We need the root of a drone's folding arm: it holds the arm tube and swings 90° down in a hinge block.

- Datum: the tube's axis, directly above the pivot. The 6 mm pivot pin lies 17 mm below it, across the arm, in two flanged bushes with 8 mm seats and 1 mm flanges.
- The block's mouth is 38.2 mm wide. Its stop face stands 8 mm behind the pivot. It bears from 22 mm above the pivot upward, and from 22 to 28 mm below it for the folded arm.
- A sprung 5 mm lock pin sits 22 mm outboard of the pivot, level with it. It reaches 3.8 mm into the part and must hold both end positions. It is on the left for some arms, on the right for others.
- Tube: 30 mm outside, starting 10 mm outboard.
- Two 6 mm leads and one of 3 mm pass through. A rubber clamp, 23.8 mm across, grips them 4 to 8 mm outboard, pressed into a 23 mm bore. A foam ring, 29 mm across and 3 mm thick, is squeezed to 2 mm against a duct flush with the stop face.
- Load: 130 N upward, 370 mm out.
- Wet, with detergent. 600 a year.

The load makes 130 × 0.37 = 48 N m at the pivot. The end face meets the stop 22 to 35 mm above the pin, so it presses with 1.4 to 2.2 kN. That asks for a solid body, milled from 6061 and anodised.

- End face and underside both lie 8 mm from the pivot and meet in an 8 mm radius. The same stop face therefore serves the spread and the folded arm.
- The body is 36 mm wide; two bush flanges leave 0.2 mm of play in the mouth.
- Lock holes, 5.2 mm wide and 4.8 mm deep, lie 22 mm from the pivot in both end positions. Both flanks have them, so one part fits every arm.
- The tube is glued 42 mm deep in a 30.3 mm seat and cross-bolted. Flats on the round neck seat the bolt's head and nut.
- The wire bore is 23 mm. It leaves only 1.5 mm of metal above the bush seat.
- A recess 2 mm deep holds the foam ring.

The part in FreeCAD (millimetres):

```python
"""Arm socket."""

import FreeCAD as App
import Part
from FreeCAD import Vector

LEAD_IN = 0.4
GASKET_GAP = 2
PIVOT_Z = -17
KNUCKLE_R = 8
STOP_REACH = 28  # pivot to the lower end of the block's stop face, against which the folded arm stops
BLOCK_LOW = -25
TOP_R = 1.5
SOCKET_W, SOCKET_TOP, SOCKET_END = 36, 20, 52
SOCKET_CORNERS = (12, 2)  # upper and lower, along the arm
NECK_D, NECK_FLATS = 35.8, 34
TUBE_D = 30
TUBE_START = 10
BOND_GAP = 0.3
WIRE_BORE = 23
CROSS_HOLE = 4.2
SOCKET_BOLT_X = 40
LOCK_X, LOCK_HOLE = 22, (5.2, 4.8)
LOCK_POINTS = [(LOCK_X, PIVOT_Z), (0, PIVOT_Z + LOCK_X)]  # the socket's holes for the spread and the folded arm
BUSH = (6, 8, 8, 12, 1)
FOLD_SEAL_D, FOLD_SEAL_PLAY = 29, 0.4


def rounded(solid, radius, *middles):
    """The solid with a fillet on the edges that have their middles at these points."""
    edges = [e for e in solid.Edges if any((e.CenterOfMass - Vector(*m)).Length < 1e-3 for m in middles)]
    return solid.makeFillet(radius, edges)


def turned(axis, *points):
    """A body of revolution about an axis through the origin from its (x, y) profile."""
    profile = Part.makePolygon([Vector(x, y, 0) for x, y in points + points[:1]])
    return Part.Face(profile).revolve(Vector(0, 0, 0), axis, 360)


def fitted_bore(diameter, length):
    """A bore along Y, about the origin, with a lead-in at both ends."""
    r, end, c = diameter / 2, length / 2, LEAD_IN
    return turned(Vector(0, 1, 0), (0, -end), (r + c, -end), (r, c - end), (r, end - c), (r + c, end), (0, end))


def neck():
    """The round neck that takes the arm tube, with a flat above and below for its cross bolt."""
    length, width = SOCKET_END - STOP_REACH, NECK_D + 1
    cylinder = Part.makeCylinder(NECK_D / 2, length, Vector(STOP_REACH, 0, 0), Vector(1, 0, 0))
    flats = Part.makeBox(length + 2, width, NECK_FLATS, Vector(STOP_REACH - 1, -width / 2, -NECK_FLATS / 2))
    return cylinder.common(flats)


def socket_block():
    height = SOCKET_TOP - BLOCK_LOW
    side = Part.makeBox(STOP_REACH + KNUCKLE_R, 2 * SOCKET_W, height, Vector(-KNUCKLE_R, -SOCKET_W, BLOCK_LOW))
    side = rounded(side, KNUCKLE_R, (-KNUCKLE_R, 0, BLOCK_LOW))
    side = rounded(side, TOP_R, (-KNUCKLE_R, 0, SOCKET_TOP))
    root = Part.makeBox(2 * SOCKET_END, SOCKET_W, height, Vector(-SOCKET_END, -SOCKET_W / 2, BLOCK_LOW))
    root = rounded(root, SOCKET_CORNERS[0], *[(0, j * SOCKET_W / 2, SOCKET_TOP) for j in (-1, 1)])
    root = rounded(root, SOCKET_CORNERS[1], *[(0, j * SOCKET_W / 2, BLOCK_LOW) for j in (-1, 1)])
    return side.common(root)


seat, recess, floor = (TUBE_D + BOND_GAP) / 2, (FOLD_SEAL_D + FOLD_SEAL_PLAY) / 2, GASKET_GAP - KNUCKLE_R
socket = socket_block().fuse(neck()).removeSplitter()
socket = socket.cut(turned(
    Vector(1, 0, 0),
    (-KNUCKLE_R, 0), (-KNUCKLE_R, recess), (floor, recess), (floor, WIRE_BORE / 2 + LEAD_IN),
    (floor + LEAD_IN, WIRE_BORE / 2), (TUBE_START, WIRE_BORE / 2), (TUBE_START, seat),
    (SOCKET_END - LEAD_IN, seat), (SOCKET_END, seat + LEAD_IN), (SOCKET_END, 0)))
socket = socket.cut(fitted_bore(BUSH[1], SOCKET_W).translated(Vector(0, 0, PIVOT_Z)))
socket = socket.cut(Part.makeCylinder(CROSS_HOLE / 2, NECK_D, Vector(SOCKET_BOLT_X, 0, -NECK_D / 2)))
for x, z in LOCK_POINTS:
    for j in (-1, 1):
        socket = socket.cut(Part.makeCylinder(LOCK_HOLE[0] / 2, LOCK_HOLE[1], Vector(x, j * SOCKET_W / 2, z), Vector(0, -j, 0)))

result = socket.removeSplitter()
Part.show(result)
```
